In a display's tilt drive a plastic worm wheel is clamped on a steel hub and must slip before its teeth strip. This washer presses on one face of the wheel; the hub's flange backs the other.

- Hub sleeve: 12 mm across, with two flats 10.5 mm apart.
- Wheel: a web with a 12.1 mm bore, in a round recess 26.6 mm across and 2.5 mm deep.
- Disc spring: 25 mm outside, 12.2 mm bore, 600 N, bearing on the washer's outer part.
- The wheel should slip at about 1.2 N m over both faces, greased, with a friction of 0.1.
- A slipping wheel must turn neither the spring nor the nut behind it.
- Needed: 2,000 a year.

If the washer could turn, a slipping wheel would drag the spring round and work at the nut. So its bore is not round: a 12.2 mm circle cut off by two flats 10.65 apart, which slide over the hub's flats with 0.15 of play and key the washer to it.

The outside is 26, as large as the recess takes with 0.3 a side. That covers the whole 25 mm spring and puts the friction at a mean radius near 10 mm: 0.1 × 600 × 0.010 = 0.6 N m on this face, half of the 1.2 wanted.

At 2 mm thick the washer still lies 0.5 below the wheel's face.

A laser cuts disc and keyed bore from DC01 sheet in one go. Tumbling takes off the burr, which would otherwise score the plastic, and zinc plating protects the steel.

CAD program (FreeCAD, mm):

```python
"""Clutch washer. The sleeve's flats turn it, so a slipping wheel turns neither spring nor nut."""

import math

import FreeCAD as App
import Part
from FreeCAD import Vector

CLUTCH_SLEEVE_D = 12
CLUTCH_FLATS = 10.5
CLUTCH_WASHER = (26, 2)


def clutch_washer_bore():
    r = CLUTCH_SLEEVE_D / 2 + 0.1
    y = (CLUTCH_FLATS + 0.15) / 2
    x = math.sqrt(r**2 - y**2)
    edges = [
        Part.Arc(Vector(x, -y, 0), Vector(r, 0, 0), Vector(x, y, 0)).toShape(),
        Part.LineSegment(Vector(x, y, 0), Vector(-x, y, 0)).toShape(),
        Part.Arc(Vector(-x, y, 0), Vector(-r, 0, 0), Vector(-x, -y, 0)).toShape(),
        Part.LineSegment(Vector(-x, -y, 0), Vector(x, -y, 0)).toShape(),
    ]
    return Part.Face(Part.Wire(edges))


bore = clutch_washer_bore().extrude(Vector(0, 0, CLUTCH_WASHER[1]))
washer = Part.makeCylinder(CLUTCH_WASHER[0] / 2, CLUTCH_WASHER[1]).cut(bore)

result = washer
Part.show(result)
```
